We need the two floor rails of a dog-feeder stand, 60,000 a year. Each lies on the floor side of an H-shaped base and carries two snap-in rubber feet.

Measure from the rail's middle. The feet sit at 174 mm to each side; each has an 8 mm stem, a 22 mm shoulder and 11 mm of height below the rail. A crossbar, 25.4 mm wide and 12.7 mm deep, meets the rail's inner side at the middle, between 18.5 and 31.2 mm above the floor. The ends take finned plugs that reach 11 mm in.

A paw in a bowl can put 60 N on one foot. The floor is often wet. The base may be no longer than 550 mm, and the stand should be light and cheap.

Sixty newtons at a foot, 161 mm out from the crossbar's edge, is a small bending load, so a light stock tube will do. I take 22.2 mm square tube in S235 with a 1 mm wall: 60 x 161 / 547 = 18 MPa. Its side runs from 11 to 33.2 mm above the floor, so the crossbar's whole end lands on it with room for a weld above and below.

The tube is sawn square to 405 mm. That leaves about 13 mm between each plug's inner end and the foot's stem. Two 8 mm holes, 348 mm apart, are drilled through the lower wall only; the top stays closed to spilled water. After welding, the base is powder coated against the wet floor.

The model, in FreeCAD:

```python
"""Rail."""

import FreeCAD as App
import Part
from FreeCAD import Vector

TUBE, TUBE_WALL, TUBE_R = 22.225, 1, 2  # 7/8 inch square tube
RAIL_LENGTH = 405
FOOT_PITCH = 348
FOOT_HOLE = 8


def rounded_bar(width, height, radius):
    corner = Vector(-RAIL_LENGTH / 2, -width / 2, -height / 2)
    bar = Part.makeBox(RAIL_LENGTH, width, height, corner)
    long_edges = [e for e in bar.Edges if e.BoundBox.XLength > RAIL_LENGTH / 2]
    return bar.makeFillet(radius, long_edges)


bore = rounded_bar(TUBE - 2 * TUBE_WALL, TUBE - 2 * TUBE_WALL, TUBE_R - TUBE_WALL)
rail = rounded_bar(TUBE, TUBE, TUBE_R).cut(bore)

# holes for the feet
foot_holes = [
    Part.makeCylinder(FOOT_HOLE / 2, TUBE, Vector(x, 0, 0), Vector(0, 0, -1))
    for x in (-FOOT_PITCH / 2, FOOT_PITCH / 2)
]

result = rail.cut(foot_holes)
Part.show(result)
```
